On each side of a robotic mower, an HTD 5M belt, 9 mm wide, links two parallel axles 140 mm apart at 1:1, with 20 teeth at each end. The pulley sits on an axle collar 19 mm in diameter and 14 mm long, with two flats 16 mm apart, between two bearings that touch the collar's ends; it can be fitted either way round, and the housing's walls leave 42 mm across. It passes up to 6 N m in a closed but not perfectly dry housing, and 16,000 are needed a year.

At 6 N m the belt pulls 6 / 0.0159 = 377 N on the teeth, so they are steel. At 16,000 a year, pressing and sintering gives teeth and bore in one stroke. Steam blackening protects the surface.

The pulley is 13 mm wide, which leaves 0.5 mm to the bearing at each end of the 14 mm collar. It is 30.7 mm across the teeth, with about 3.6 mm of metal between the tooth grooves and the bore. Sharp edges at the tips of the teeth, of about 84 degrees, would cut into the belt at the roots of its teeth, so both edges of each tip are rounded to 0.35 mm. The straight flank of the groove, 0.4 mm long, has no room for more; of the 1.4 mm wide tip, about 0.6 mm stays flat.

Flanges at both ends would trap the teeth in the die. There is one only, 36 mm across and 1.5 mm thick. The two pulleys of a belt are fitted opposite ways round, so between them they keep the belt on. The remaining 11.5 mm of teeth holds the 9 mm belt.

The bore copies the collar and its flats with 0.12 mm of play. The flats drive, and retaining compound fills the gap.

The model, in FreeCAD:

```python
"""Pulley. The two pulleys of a belt carry their flanges on opposite sides."""

import math
import FreeCAD as App
import Part
from FreeCAD import Vector

COLLAR_D = 19
COLLAR_FLATS = 16
BELT_PITCH = 5
PITCH_LINE = 0.57
PULLEY_TEETH = 20
PULLEY_R = round(PULLEY_TEETH * BELT_PITCH / 2 / math.pi - PITCH_LINE, 2)
PULLEY_W, PULLEY_FLANGE_D, PULLEY_FLANGE_T, GROOVE_R, GROOVE_DEPTH = 13, 36, 1.5, 1.7, 2.2
TIP_ROUND = 0.35  # sharp tips would cut the belt; the groove's straight flank has no room for more


def double_d(d, flats):
    y = flats / 2
    x = math.sqrt((d / 2) ** 2 - y ** 2)
    return Part.Face(Part.Wire([
        Part.LineSegment(Vector(-x, -y, 0), Vector(x, -y, 0)).toShape(),
        Part.Arc(Vector(x, -y, 0), Vector(d / 2, 0, 0), Vector(x, y, 0)).toShape(),
        Part.LineSegment(Vector(x, y, 0), Vector(-x, y, 0)).toShape(),
        Part.Arc(Vector(-x, y, 0), Vector(-d / 2, 0, 0), Vector(-x, -y, 0)).toShape(),
    ]))


def pulley_teeth():
    groove_x = PULLEY_R - GROOVE_DEPTH + GROOVE_R
    # centre of the tip round, tangent to the flank and to the outer circle
    round_y = GROOVE_R + TIP_ROUND
    round_x = math.sqrt((PULLEY_R - TIP_ROUND) ** 2 - round_y ** 2)
    tip_angle = math.atan2(round_y, round_x)
    mid_angle = (tip_angle - math.pi / 2) / 2
    mid_x = round_x + TIP_ROUND * math.cos(mid_angle)
    mid_y = round_y + TIP_ROUND * math.sin(mid_angle)
    tip_x = PULLEY_R * math.cos(tip_angle)
    tip_y = PULLEY_R * math.sin(tip_angle)
    half_pitch = math.pi / PULLEY_TEETH

    edges = []
    for i in range(PULLEY_TEETH):
        turn = App.Rotation(Vector(0, 0, 1), i * 360 / PULLEY_TEETH)
        next_turn = App.Rotation(Vector(0, 0, 1), (i + 1) * 360 / PULLEY_TEETH)

        def point(x, y):
            return turn.multVec(Vector(x, y, 0))

        edges += [
            Part.Arc(point(tip_x, -tip_y), point(mid_x, -mid_y), point(round_x, -GROOVE_R)).toShape(),
            Part.LineSegment(point(round_x, -GROOVE_R), point(groove_x, -GROOVE_R)).toShape(),
            Part.Arc(point(groove_x, -GROOVE_R), point(groove_x - GROOVE_R, 0), point(groove_x, GROOVE_R)).toShape(),
            Part.LineSegment(point(groove_x, GROOVE_R), point(round_x, GROOVE_R)).toShape(),
            Part.Arc(point(round_x, GROOVE_R), point(mid_x, mid_y), point(tip_x, tip_y)).toShape(),
            Part.Arc(
                point(tip_x, tip_y),
                point(PULLEY_R * math.cos(half_pitch), PULLEY_R * math.sin(half_pitch)),
                next_turn.multVec(Vector(tip_x, -tip_y, 0)),
            ).toShape(),
        ]
    return Part.Face(Part.Wire(edges))


def pulley_bore():
    """The flats drive; retaining compound fills the play."""
    return double_d(COLLAR_D + 0.12, COLLAR_FLATS + 0.12)


pulley = pulley_teeth().extrude(Vector(0, 0, PULLEY_W))
pulley = pulley.fuse(Part.makeCylinder(PULLEY_FLANGE_D / 2, PULLEY_FLANGE_T))
pulley = pulley.cut(pulley_bore().extrude(Vector(0, 0, PULLEY_W)))

result = pulley.removeSplitter()
Part.show(result)
```
